A drag chain brings cables to a gantry's moving bridge. Its moving end hangs beside the bridge's left foot, and this part connects the two.

Take the line of the foot's threads as x = 0 (outward positive), the foot's front edge as y = 0 and its top face as z = 0.

- Foot: M4 threads at y = 7.5 and 27.5. Its outer edge is at x = 31.
- Chain's end link: top face at z = 31.3, two M4 screws from above at x = 68.5, y = 7.15 and 26.15. The link is 49 mm wide.
- Load: chain and cables, up to 10 N, moving at up to 400 mm/s with frequent reversals.
- It is exposed to hands. 300 a year, indoors.

Two horizontal faces at different heights, joined by one step, make a Z in sheet metal: one laser-cut blank with two bends. I use 1.5 mm stainless 304, which needs no coating where hands and cables rub.

The lower leg lies on the foot, and the web rises 3 mm outside the foot's edge. The upper leg runs outward over the end link, which is bolted up against its underside. The whole bracket stays above the foot's top face.

It is 35 mm wide, enough for both pairs of 4.5 mm holes. With 10 N at 68.5 mm from the foot's screws, the bending moment is 685 N mm. The two holes there leave 26 mm of the width, which gives 685 / 9.75 = 70 MPa, about a third of the sheet's yield strength, which leaves margin for the reversals. Both bends have a 1.5 mm inside radius.

The bracket moves at up to 400 mm/s within reach of hands, which square corners and sharp laser-cut edges would injure. So the four corners at the ends of its legs are rounded to a 3 mm radius in the blank, and the edges of its outline are broken by 0.3 mm on both sides. The holes need no such break: their rims are covered by the screws' heads, the foot and the end link.

The model, in CadQuery:

```python
"""X chain bracket, drawn where it stands on the gantry: the brief's datum lies at (-321, 345, 75), and outward is -x."""

import math
import cadquery as cq

CLEARANCE = 4.5  # for M4
LINK_PITCH, LINK_OUTER = 33.3, 8
LINK_HOLES = (LINK_PITCH / 2 - 9.5, LINK_PITCH / 2 + 9.5)
TABLE = 63
PLATE = 12  # feet, uprights, adapter and the beam's motor end
SHEET = 1.5
BEND_R = 1.5
CORNER_R, EDGE_BREAK = 3, 0.3  # on the blank's corners and on the cut edges that a hand meets

SPAN = 600
X_AT = 435
X_CARRIAGE_L = 180
FOOT_TOP = TABLE + PLATE

# the bracket, in x from the middle of the span and in y from its front
TOE, SCREW, WEB, END = -13, -21, -55, -100
WIDTH = 35
SCREW_Y = (7.5, 27.5)

CHAIN_X = -389.5
HEADINGS = [0] * 9 + [6, 24, 52, 85, 121, 168, 181, 187, 192, 193, 187]
CHAIN_RISE = LINK_PITCH * sum(math.sin(math.radians(h)) for h in HEADINGS)
X_CHAIN_TOP = round(SHEET + 2 * LINK_OUTER + CHAIN_RISE, 2)

toe, web, end = (x - SPAN / 2 for x in (TOE, WEB, END))
front = X_AT - X_CARRIAGE_L / 2
top = X_CHAIN_TOP + SHEET
outer_r = BEND_R + SHEET

# the sheet, bent square twice
bracket = (
    cq.Workplane("XZ", origin=(0, front, 0))
    .moveTo(toe, FOOT_TOP)
    .lineTo(web - SHEET + outer_r, FOOT_TOP)
    .tangentArcPoint((-outer_r, outer_r))
    .lineTo(web - SHEET, X_CHAIN_TOP - BEND_R)
    .tangentArcPoint((-BEND_R, BEND_R))
    .lineTo(end, X_CHAIN_TOP)
    .lineTo(end, top)
    .lineTo(web - outer_r, top)
    .tangentArcPoint((outer_r, -outer_r))
    .lineTo(web, FOOT_TOP + SHEET + BEND_R)
    .tangentArcPoint((BEND_R, -BEND_R))
    .lineTo(toe, FOOT_TOP + SHEET)
    .close()
    .extrude(-WIDTH)
)

# the corners of the legs' ends
bracket = bracket.edges("|Z").edges("<X or >X").fillet(CORNER_R)

# from the toe, each fillet follows the tangent outline all round its side of the sheet
bracket = bracket.edges("|Y").edges(">X").fillet(EDGE_BREAK)

foot_holes = [(SCREW - SPAN / 2, front + y) for y in SCREW_Y]
chain_holes = [(CHAIN_X, front + y) for y in LINK_HOLES]
drills = (
    cq.Workplane("XY", origin=(0, 0, FOOT_TOP))
    .pushPoints(foot_holes + chain_holes)
    .circle(CLEARANCE / 2)
    .extrude(top - FOOT_TOP)
)

result = bracket.cut(drills)
```
